Ahead of a mulching head, a cross bar on two arms pushes stems over. Each corner between arm and bar needs a diagonal brace.

Datum is the inner corner where the arm's side face meets the bar's rear face, at right angles. Both are 50 mm square steel tubes with their centre lines in one plane. The arm has a 3 mm wall and corners rounded to 6 mm, the bar an 8 mm wall and corners rounded to 10 mm. The brace's centre line should meet each face 170 mm from the corner.

A stem can press on the bar with 8 kN, straight back along the arm's direction. In the worst case it stands right in front of the brace, and the brace takes it all. Branches scrape along the frame, and it stays outdoors. Each machine has two such corners, and 150 machines are built a year.

At 45° the brace carries 8 × √2 = 11.3 kN in compression when it takes the whole push. A 40 × 40 × 3 mm box tube of S355 has about 420 mm², so the stress is 27 MPa. Over such a short length buckling does not govern. The 3 mm wall is there for welding and for knocks from branches.

The tube is 10 mm narrower than the arm and bar, so it can be welded all round. The 5 mm on each side is not flat, though: the arm's face is flat over 50 − 2 × 6 = 38 mm, the bar's over 50 − 2 × 10 = 30 mm. Under the brace's sides this leaves a gap of 0.1 mm at the arm and up to 10 − √(10² − 5²) = 1.3 mm at the bar. MAG welding bridges that, but the seams along the bar's rounded corners must be laid thicker by the gap.

It is sawn from stock with a 45° mitre at each end, sloping opposite ways, so each end lies flat on its face. The centre line is 170 × √2 = 240 mm long. The piece has no holes, and welding both ends all round closes it against water.

The model, in CadQuery:

```python
"""Push brace.

The origin is where the centre line meets the arm's face, 170 mm from the inner corner; z runs along the tube to the bar, x points to the corner's side."""

import math
import cadquery as cq

BRACE = 170

w = 40
h = 40
wall = 3
length = BRACE * math.sqrt(2)
start = 45
end = -45

r = 2 * wall
rise_start = w * math.tan(math.radians(start))
rise_end = w * math.tan(math.radians(end))

bore = (
    cq.Workplane("XY", origin=(0, 0, -w))
    .rect(w - 2 * wall, h - 2 * wall)
    .extrude(length + 2 * w)
    .edges("|Z")
    .fillet(r - wall)
)
tube = (
    cq.Workplane("XY", origin=(0, 0, -w))
    .rect(w, h)
    .extrude(length + 2 * w)
    .edges("|Z")
    .fillet(r)
    .cut(bore)
)

# Side view between the two mitres
mitred = (
    cq.Workplane("XZ")
    .polyline([
        (-w, -rise_start),
        (w, rise_start),
        (w, length + rise_end),
        (-w, length - rise_end),
    ])
    .close()
    .extrude(h, both=True)
)

result = tube.intersect(mitred)
```
